- What it does: takes the push of a track's tension screw and passes it to the slider that carries the idler.
- Datum: the top of the slider, a 40 mm square steel tube; between its rounded corners it is flat over 31 mm. The M12 screw lies 22 mm above it, in the middle, and its plain end presses forward on this piece.
- With the track tensioned, the screw's end is 30 mm ahead of the fixed beam. The slider can come back 25 mm from there.
- The idler's axis is 52 mm ahead of the screw's end and 27 mm below the datum. The track's lugs sweep round it at 82 mm radius, and the piece must stay inside.
- Push: 1.2 kN while tensioning, 3.5 kN if the slider's clamps slip.
- Mud and stones; 800 a year.

This is a short cantilever, pushed 22 mm above its foot. At 3.5 kN the foot sees 77 N m. In 12 mm S235 plate, 30 mm wide, that is 107 MPa. An 8 mm plate would reach 241 MPa and yield.

It is laser-cut as a plain block and welded upright across the slider. There is no hole: the screw only has to push, and a flat face lets its end turn freely. The top stands 9 mm above the screw's axis, which covers the M12 end. It narrows to 24 mm there, with rounded corners.

The upper rear edge lies farthest from the idler's axis, at 78 mm, 4 mm inside the lugs' sweep. With the slider fully back, 5 mm remain to the beam.

CAD program (FreeCAD, mm):

```python
"""Tension tab. Its origin is where the screw's axis meets the rear face, 22 mm above the slider's top; y points up and z forward."""

import FreeCAD as App
import Part
from FreeCAD import Vector

BEAM_T = 4
BEAM_TOP = 150
TENSION_Z = 168
TENSION_T = 12

bottom = BEAM_TOP - BEAM_T - TENSION_Z
outline = Part.makePolygon([
    Vector(-15, bottom, 0),
    Vector(15, bottom, 0),
    Vector(12, 9, 0),
    Vector(-12, 9, 0),
    Vector(-15, bottom, 0),
])
tab = Part.Face(outline).extrude(Vector(0, 0, TENSION_T))

# The two upper corners are rounded
corners = [e for e in tab.Edges if e.BoundBox.ZLength > TENSION_T / 2 and e.CenterOfMass.y > 0]
tab = tab.makeFillet(6, corners)

result = tab
Part.show(result)
```
